We need a hollow axle that carries wires back through a robot joint and turns an encoder ring with the joint's output. Heights run from the output flange's outer face, z = 0, into the joint.

- Flange: bore 18 mm, z = 0 to 9.9. The axle goes in from outside and must not creep or turn.
- Motor shaft round it: bore 20 mm, z = 10.4 to 108.9, at up to 3,030 rpm. No contact.
- Encoder hub: plain bore 17.8 mm from z = 109.5 to 111.3, then an M17 x 0.5 thread to 114.3. It must run true and unscrew for service.
- Wire bush in the outer mouth: stem 14.1 mm, 7 long, with a 14.3 mm bead over its last 1.5 mm. It must stay in.
- A fixed bush of 13.8 mm reaches 4 mm into the inner mouth.

Loads are only the hub's tightening and the wires' drag. Make 4,500 a year.

The axle has to be thin enough to clear a fast shaft and true enough for an encoder. I turn it from 6061-T6 tube. With a bore of 14 mm and an outside of 17.76 mm the wall is 1.9 mm, and 1.1 mm of air remains to the motor shaft on each side.

The flange end is 18.06 mm, a press fit of 0.06 mm over 9 mm. A collar 23 mm across and 1 mm thick stops it at the flange's face, which sets the encoder's height. At the other end the 17.76 mm body centres the hub's plain bore. A shoulder at z = 111.3 stops the hub, and a 1 mm relief lets the fine thread run out. The thread only clamps. Press seat and hub seat are turned in one chucking, so that the ring runs true to the flange.

Inside the outer mouth, a groove 2 mm wide and 0.15 mm deep catches the bush's bead.

The part in FreeCAD (millimetres):

```python
"""Large axle. z points into the joint, as in the brief, but the flange's outer face (the brief's z = 0) lies at z = -70.2 here."""

import FreeCAD as App
import Part
from FreeCAD import Vector

PLAY = 0.04  # pilots and sliding seats
PLATE_T = 6
LOWER_POST = 12
BOARD_T = 1.6
SHIM_T, FORK_H, READER_H = 3, 7.5, 3
BUSH_LEN = 7
BUSH_BEAD = 0.15
BUSH_GROOVE = 2
RING_RELIEF = 1
RING_RELIEF_DEPTH = 0.35


class Joint:
    """The sizes of one joint; each height follows from the one below it."""

    def __init__(self, output, flange_t, sleeve_top, inner_seal_w, axle_d, axle_bore, axle_press, axle_boss):
        self.axle_d = axle_d
        self.axle_bore = axle_bore
        self.axle_press = axle_press
        self.gear_face = -output + flange_t
        self.plate_top = sleeve_top + PLATE_T
        self.board = self.plate_top + LOWER_POST
        self.board_top = self.board + BOARD_T
        self.magnet = self.board_top + SHIM_T + FORK_H
        self.axle_top = self.magnet + READER_H
        self.axle_seat = -output - axle_boss
        self.axle_free = axle_d - 0.2
        self.ring_thread = axle_d - 1
        self.seal_floor = self.gear_face - inner_seal_w - 0.3


LARGE = Joint(
    output=65.2, flange_t=9.2, sleeve_top=11, inner_seal_w=4,
    axle_d=18, axle_bore=14, axle_press=0.06, axle_boss=5)
AXLE_COLLAR, AXLE_COLLAR_W = 1, 2.5  # stops the axle in the output flange


def chamfered(corners):
    """A closed outline of (r, z); a third number breaks that corner by so much."""
    points = []
    for before, here, after in zip(corners[-1:] + corners, corners, corners[1:] + corners[:1]):
        p = Vector(here[0], 0, here[1])
        if len(here) == 2:
            points.append(p)
            continue
        for other in (before, after):
            points.append(p + (Vector(other[0], 0, other[1]) - p).normalize() * here[2])
    return points


def section(corners):
    """The face of a closed outline, half a section to revolve."""
    points = chamfered(corners)
    return Part.Face(Part.makePolygon(points + points[:1]))


def axle_section(j):
    """Carries the wires and the output encoder's ring back through the joint. It is pressed in up to its collar, and the ring's hub screws against a shoulder; both seats are turned in one chucking"""
    seat, free, thread, bore = (j.axle_d + j.axle_press) / 2, (j.axle_free - PLAY) / 2, j.ring_thread / 2, j.axle_bore / 2
    low, collar, relief = j.axle_seat - AXLE_COLLAR, j.axle_d / 2 + AXLE_COLLAR_W, thread - RING_RELIEF_DEPTH
    groove = low + BUSH_LEN + 0.2
    return [(bore, low, 0.3), (collar, low, 0.3), (collar, j.axle_seat), (seat, j.axle_seat), (seat, j.seal_floor - 0.5), (free, j.seal_floor), (free, j.magnet),
            (relief, j.magnet), (relief, j.magnet + RING_RELIEF), (thread, j.magnet + RING_RELIEF), (thread, j.axle_top, RING_RELIEF_DEPTH), (bore, j.axle_top, 0.3),
            (bore, groove), (bore + BUSH_BEAD, groove), (bore + BUSH_BEAD, groove - BUSH_GROOVE), (bore, groove - BUSH_GROOVE)]


corners = axle_section(LARGE)

result = section(corners).revolve(Vector(0, 0, 0), Vector(0, 0, 1), 360)
Part.show(result)
```
